- End stop for a corrugated hose conduit that slides inside a robot's forearm as the wrist bends. Without it the conduit's tail could be pulled out of its guide.
- Conduit: polyamide, 48 mm outside. The last valley is 43 mm across and 2.1 mm wide at its floor, with one full rib behind it.
- The conduit slides about 165 mm in a hard-anodised aluminium tube of 51 mm bore.
- At the tube's front end a bush with a 48.6 mm bore must catch the stop.
- Dry, no grease, many thousand strokes. It must not scratch the tube.
- Fitted by hand from the conduit's end. 1,500 a year.

The stop has to be larger than 48.6 mm and smaller than 51, and it has to get over a 48 mm rib into a 43 mm valley. A split flat ring does all of that. Acetal slides dry on the anodised tube without scoring it, and springs back after being opened.

I cut it by laser from 2 mm sheet, which just fits the 2.1 mm valley floor. No mould is needed for such a simple outline. The ring is 50.4 mm outside and 43.2 inside. That leaves 0.3 mm all round in the tube, and a 0.9 mm overlap on the bush when centred.

An 8 mm gap lets it spread over the last rib. Opening it from 43.2 to 48 mm bends the 3.6 mm wide ring by about 0.7 % on average, which acetal takes. In service the tube round it keeps it from opening again.

The model, in FreeCAD:

```python
"""Conduit clip."""

import FreeCAD as App
import Part
from FreeCAD import Vector

GUIDE_WAY = 51

t = 2
part = Part.makeCylinder((GUIDE_WAY - 0.6) / 2, t)
part = part.cut(Part.makeCylinder(43.2 / 2, t))
part = part.cut(Part.makeBox(35 - 15, 8, t, Vector(15, -4, 0)))

result = part
Part.show(result)
```
